An over-centre latch holds a drone's arm open. This link pushes between two cross pins, and its length sets how hard the arm is pressed on its stop.

- The pins are 8 mm across and parallel, 66 mm apart, adjustable by 1.5 mm either way.
- Each pin has a flat facing the link, 3 mm from the pin's axis.
- The first pin has an M4 thread through it, square to the flat.
- In the second, the flat is a groove 6.3 mm wide, with a 4.5 mm hole through its middle for a screw from behind.
- The slots that the link swings in are 9 mm wide.
- Thrust: about 1.1 kN.
- Length is set with a spanner in steps of 0.15 mm or finer, and must then stay put under vibration.
- Outdoors. 400 needed yearly.

A hexagon does three jobs here: it takes the spanner, it fits the 6.3 mm groove, and it comes ready as bar. So the stud is sawn from tempered 42CrMo4 bar, 6 mm across flats, which passes the 9 mm slots at 6.9 mm over its corners.

One end is turned to an M4 thread 10 mm long, which runs in the first pin. One flat of turn moves it 0.7 / 6 = 0.12 mm. The hexagon is 57 mm long, so at 66 mm between the pins a 3 mm gap remains at the threaded pin, enough for 1.5 mm of adjustment either way.

The other end is tapped M4, 10 mm deep, for the screw that pulls the hexagon into the groove; seated there, it can't turn. On the M4's 8.8 mm² the thrust is about 125 MPa. Nickel plating protects it.

CAD program (build123d, mm):

```python
"""Latch stud. Its M4 end, below z = 0, runs in the first pin and sets the arm's preload, 0.12 a flat. The screw at its top keeps it in the second pin's groove, where it can't turn."""

from build123d import *

CUT = Mode.SUBTRACT
PITCH = {3: 0.5, 4: 0.7, 5: 0.8, 6: 1.0, 8: 1.25, 10: 1.5, 12: 1.0}  # M12 is a fine thread
STUD_L = 57
STUD_AF = 6
STUD_THREAD = 10


def outline(corners, plane=Plane.XY):
    """A face through corners (x, y, radius)."""
    with BuildSketch() as sketch:
        Polygon(*[c[:2] for c in corners], align=None)
        for x, y, radius in corners:
            if radius:
                fillet(sketch.vertices().sort_by_distance((x, y, 0))[0], radius)
    face = sketch.face()
    return plane * (face if face.normal_at().Z > 0 else -face)


def rod(at, along, d, length):
    """A cylinder that starts at a point."""
    return Solid.make_cylinder(d / 2, length, Plane(at, z_dir=along))


def tapped(at, along, d, depth):
    """A blind thread, with three pitches of core hole under it."""
    return rod(at, along, d, depth).fuse(rod(at, along, d - PITCH[d], depth + 3 * PITCH[d]))


def turned(profile):
    """A solid of revolution about z through (radius, z)."""
    with BuildPart() as part:
        revolve(outline([(r, z, 0) for r, z in profile], Plane.XZ), Axis.Z)
    return part.part


with BuildPart() as stud:
    with BuildSketch():
        RegularPolygon(STUD_AF / 2, 6, major_radius=False)
    extrude(amount=STUD_L)
    add(turned([(0, -STUD_THREAD), (1.5, -STUD_THREAD), (2, 0.5 - STUD_THREAD), (2, 0), (0, 0)]))
    add(tapped((0, 0, STUD_L), (0, 0, -1), 4, STUD_THREAD), mode=CUT)

result = stud.part
```
